Inside a two-entry terminal of a control transformer, one conductor must link up to two leads from the coils with the installer's wires opposite, carrying up to 16 A through a single 2.5 mm² wire. It slides sideways into a plastic pocket 10.8 mm wide, whose middle is the datum, and rests on posts 4.8 to 6 mm to the front and rear; walls at 12.3 mm have notches reaching to 13.1 mm, open from 0.2 mm below the post tops to 1.4 mm above. Four cage springs hook onto it, two at each end, on lines 2.65 mm either side of the middle. Their 5.2 mm wide seats lie on top as far as 9.4 mm out, and their legs, 11.4 to 12 mm out, have windows 3.4 mm wide through which they pull the wires up from below. The yearly need is 18,000, for cabinet air at 40 °C.

Up to four wires have to meet on one conductor that four springs can hook onto. A flat blank does this without a bend, so the bar is blanked from hard 1.2 mm ETP copper, then tumbled and tinned.

The body is 10.4 mm wide, 0.2 mm clear of each pocket wall, and 18.8 mm long, so it ends where the wide spring seats end. Beyond it, four tongues 3 mm wide pass the 3.4 mm spring windows with 0.2 mm a side. They make the bar 25.8 mm long, which puts their tips 0.6 mm into the notches and 0.2 mm short of the ends.

A tongue is the narrowest place: 16 A / (3 x 1.2 mm²) = 4.4 A/mm², against 6.4 in the 2.5 mm² wire it feeds. The outline is symmetrical both ways, so the bar cannot be fitted the wrong way round. Its corners have a 0.5 mm radius.

The part in build123d (millimetres):

```python
"""Wide current bar. The pocket's middle is at x = 6.6, y = 0, and the post tops are at z = 10."""

from build123d import *

NARROW = 7.5
WIDE = 12
WALL, PLAY = 1.2, 0.2
PORTS = {NARROW: (4.35,), WIDE: (3.95, 9.25)}  # wire entries along the block
BAR_Z, BAR_T, BAR_L, BAR_BODY_L, BAR_R, TONGUE_W = 10, 1.2, 25.8, 18.8, 0.5, 3
width = WIDE

with BuildPart() as bar:
    with BuildSketch(Plane.XY.offset(BAR_Z)) as outline:
        with Locations(((width + WALL) / 2, 0)):
            Rectangle(width - WALL - 2 * PLAY, BAR_BODY_L)
        with Locations([(x, 0) for x in PORTS[width]]):
            Rectangle(TONGUE_W, BAR_L)
        fillet(outline.vertices(), BAR_R)
    extrude(amount=BAR_T)

result = bar.part
```
